A rover's levelling bar lies across the top of an upright shaft, and this piece ties the two together. Under it sits a flange clamp for the shaft and on top a foot clamp for the bar, 42 x 14 mm at its foot; both have M5 holes 16 mm ahead of and behind the shaft's axis and share their screws. The piece also carries two M3 screws that hang down as spring posts, 16 mm ahead of the axis and 17.5 mm to each side. Each spring pulls about 4 N, 9 mm below the piece. In a landing the bar pushes fore and aft with up to 150 N and lifts with 65 N. Fifty a year, indoors and in dry yards.

Both clamps have flat faces and the same hole spacing, so a flat plate between them is enough. The two M5 screws squeeze the stack together and carry the lift, and the 150 N passes through the clamped faces with little bending in the plate.

The spring posts set the thickness. Each is a screw held at one end, and 5 mm gives it ten turns of M3 thread. The spring's moment on it is only 4 N × 9 mm = 36 N mm.

The outline is 45 x 48 mm with 2 mm corners, which puts the holes' centres 6.5 mm from the nearest edges. It is cut by laser from 6061-T6, with 5.5 mm clearance holes for the M5 screws. The two small holes are drilled and tapped, and tumbling takes off the sharp edges that hands would meet.

CAD program (FreeCAD, mm):

```python
"""Plate."""

import FreeCAD as App
import Part
from FreeCAD import Vector

M5_CLEAR = 5.5
SUPPORT_HOLES = 32  # SK8 and SHF8 shaft supports
PLATE_L, PLATE_W, PLATE_T, PLATE_R = 45, 48, 5, 2
POST_X = 16
POST_Y = 17.5
PLATE_HOLES = [(e * SUPPORT_HOLES / 2, 0) for e in (-1, 1)]
PLATE_THREADS = [(POST_X, s * POST_Y) for s in (-1, 1)]

plate = Part.makeBox(PLATE_L, PLATE_W, PLATE_T, Vector(-PLATE_L / 2, -PLATE_W / 2, 0))
corners = [e for e in plate.Edges if e.BoundBox.ZLength > PLATE_T / 2]
plate = plate.makeFillet(PLATE_R, corners)

holes = [Part.makeCylinder(M5_CLEAR / 2, PLATE_T + 2, Vector(x, y, -1)) for x, y in PLATE_HOLES]
holes += [Part.makeCylinder(3 / 2, PLATE_T + 2, Vector(x, y, -1)) for x, y in PLATE_THREADS]  # M3
plate = plate.cut(holes)

result = plate
Part.show(result)
```
